The plastic cover of a door closer has to snap on with no screw in sight, and come off again by hand for adjustment. A clip inside it grips the closer's spring housing. Heights are from the cover's inner floor towards the door.

- Housing: a steel tube, 45 mm in diameter, centred at 28 mm.
- The cover's rim must be held against the door, so the clip has to pull the cover that way. Ribs on the cover's floor clear the tube's front by 0.3 mm.
- Fixing: two 4 mm plastic studs on the floor, 26 mm apart across the tube, melted over the clip.
- Room: door face at 54.5 mm; side walls about 82 mm apart at the floor; along the tube, a rib 16 mm from the studs' line.
- The tube is pushed in from the door side and must find its own way.
- Yearly quantity: 200,000.

To pull the cover home, the clip has to press on the tube behind its widest point. Two legs therefore rise from a flat base and lean inward by 25°. They touch the tube 9.5 mm beyond its centre, where the tube's push back on them has a component towards the door. Each is placed 0.2 mm into the tube's outline, so it bears.

The throat between the legs is 39 mm wide, and each leg is formed 3° tighter than it sits, so it gives way by about 5 mm as the 45 mm tube passes. For a 44.5 mm leg of 0.8 mm strip that is 3 × 0.8 × 5 / (2 × 44.5²) = 0.30 % strain, about 620 MPa. Hardened spring steel strip takes it. Lips flared outward by 35° guide the tube in and end about 6 mm short of the door.

The clip is 28 mm wide and clears the rib by 2 mm. Two 4.2 mm holes take the studs. Bends have a 5 mm inside radius. A progressive die cuts the strip, and a multi-slide forms the legs.

CAD program (CadQuery, mm):

```python
"""Cover clip, drawn as it sits on the tube: each leg is formed 3° tighter."""

from math import cos, radians, sin, tan
import cadquery as cq

COVER_D = 57
COVER_WALL = 2.5
CLIP_W = 28
CLIP_T = 0.8
CLIP_R = 5
CLIP_LEAN = 25
CLIP_FLARE = 60
CLIP_REACH = 44.5
CLIP_LIP = 9
CLIP_BITE = 0.2
POST_D = 4
POST_PITCH = 26
AXIS_Y = -26.5
TUBE_D = 45
CLIP_Z = COVER_D - COVER_WALL


def clip_path(side):
    """Corners of one half of the clip, as (across, height), side outward of its middle line: each leg leans in behind the spring tube."""
    lean, flare, rise = radians(CLIP_LEAN), radians(CLIP_FLARE - CLIP_LEAN), CLIP_Z + AXIS_Y - CLIP_T / 2
    foot = (TUBE_D / 2 + CLIP_T / 2 - CLIP_BITE) / cos(lean) + rise * tan(lean)
    throat = (foot - CLIP_REACH * sin(lean), CLIP_T / 2 + CLIP_REACH * cos(lean))
    tip = (throat[0] + CLIP_LIP * sin(flare), throat[1] + CLIP_LIP * cos(flare))
    miter, tilt = side / cos((lean + flare) / 2), (lean - flare) / 2
    return [
        (foot + side * (1 + sin(lean)) / cos(lean), CLIP_T / 2 - side),
        (throat[0] + miter * cos(tilt), throat[1] + miter * sin(tilt)),
        (tip[0] + side * cos(flare), tip[1] - side * sin(flare)),
    ]


half = clip_path(CLIP_T / 2) + clip_path(-CLIP_T / 2)[::-1]

clip = (
    cq.Workplane("YZ")
    .polyline(half + [(-y, z) for y, z in half[::-1]])
    .close()
    .extrude(CLIP_W / 2, both=True)
)
# inside of the bends first, then the outside
clip = clip.edges("|X").edges(">>Z[1] or >>Z[2]").fillet(CLIP_R)
clip = clip.edges("|X").edges("<Z or >>Z[-4]").fillet(CLIP_R + CLIP_T)

posts = (
    cq.Workplane("XY")
    .rarray(1, POST_PITCH, 1, 2)
    .circle(POST_D / 2 + 0.1)
    .extrude(5 / 2, both=True)
)

result = clip.cut(posts)
```
